Three oil hoses run to moving slides, and someone will tug them. This clip holds them to a bracket, so that the pull ends there and the oil still flows. The datum is midway between the bracket's two screw holes, on its flat face.

- Holes: M2, 4.2 mm deep, 5.4 mm each side of the datum.
- Hoses: nylon, 2 mm outside and 1 mm inside. They lie on the face square to the row of holes, one at the datum and one 2.6 mm each side.
- The bracket's face is a strip 10.7 mm wide, centred on the datum. The row of holes lies 30° to the strip's length.
- The clip may overhang the strip by 0.5 mm.
- No sharp edge may reach past the strip, because loose hoses swing beside it.
- Fitted and removed with a small screwdriver.
- 200 a year.

A hose must be gripped but stay open. Each lies in a round-bottomed groove 1.8 mm deep, so the clip squeezes it by 0.2 mm, a tenth of its diameter, once the clip sits down on the bracket. The metal sets the squeeze, and the fitter cannot crush a hose.

The clip is milled from 6061-T6 aluminium and anodised black. It is 15.6 x 6 mm and 4.5 mm thick, with 2.7 mm over the grooves. The ribs between grooves are 0.6 mm wide.

Its ends are full rounds. Set at 30° across the strip, they come just to its edges. Square corners would overhang by more than 1 mm.

The ends do reach 0.05 mm past the strip, and sharp rims there would miss the need for no sharp edge. So the top and bottom rims are broken by 0.2 mm all round.

Sharp groove mouths could also cut a hose that is tugged sideways. A 90° countersink, 2.4 mm across, breaks each mouth by 0.2 mm level with the hose's middle. The break fades toward the bracket, where the round hose stands clear of the groove's sides. Between mouths 0.2 mm of rib is left, and 5.6 mm of each groove still squeezes in full. Rims and mouths are broken before the clip is anodised.

Two 2.2 mm holes take M2 x 8 screws, which leave 3.5 mm of thread in the bracket. They stand outside the hoses, with 0.7 mm of metal between hole and groove.

The model, in CadQuery:

```python
"""Hose clip. Saddle with a groove for each hose. Screwed home, it squeezes each by a tenth, so that a pull on a hose ends at the clip."""

import cadquery as cq

SIDES = (-1, 1)
CLEARANCE = {1.6: 1.8, 2: 2.2, 2.5: 2.7, 3: 3.4}

HOSE_D = 2
CLIP_L = 6
CLIP_W = 15.6
CLIP_T = 4.5
CLIP_SCREW_Y = 5.4
CLIP_PITCH = 2.6
CLIP_SQUEEZE = 0.2
CLIP_EDGE = 0.2  # broken off the rims and the grooves' mouths
CLIP_HOLES = [(0, side * CLIP_SCREW_Y) for side in SIDES]
CLIP_GROOVES = {"y": -CLIP_PITCH, "x": 0, "z": CLIP_PITCH}
CLIP_HOSE_Z = HOSE_D / 2 - CLIP_SQUEEZE
CLIP_MOUTH_R = HOSE_D / 2 + CLIP_EDGE  # of the 90 degree countersink at each end of a groove

part = (
    cq.Workplane("XY")
    .slot2D(CLIP_W, CLIP_L, 90)
    .extrude(CLIP_T)
    .faces("|Z")  # bottom and top
    .edges()
    .chamfer(CLIP_EDGE)
)

grooves = (
    cq.Workplane("YZ", origin=(-CLIP_L / 2, 0, 0))
    .pushPoints([(y, 0) for y in CLIP_GROOVES.values()])
    .slot2D(2 * CLIP_HOSE_Z + HOSE_D, HOSE_D, 90)
    .extrude(CLIP_L)
)
part = part.cut(grooves)

for side in SIDES:
    for y in CLIP_GROOVES.values():
        mouth = cq.Solid.makeCone(
            CLIP_MOUTH_R,
            0,
            CLIP_MOUTH_R,
            pnt=cq.Vector(side * CLIP_L / 2, y, CLIP_HOSE_Z),
            dir=cq.Vector(-side, 0, 0),
        )
        part = part.cut(cq.Workplane(obj=mouth))

result = (
    part.faces(">Z")
    .workplane(origin=(0, 0, CLIP_T))
    .pushPoints(CLIP_HOLES)
    .hole(CLEARANCE[2])
)
```
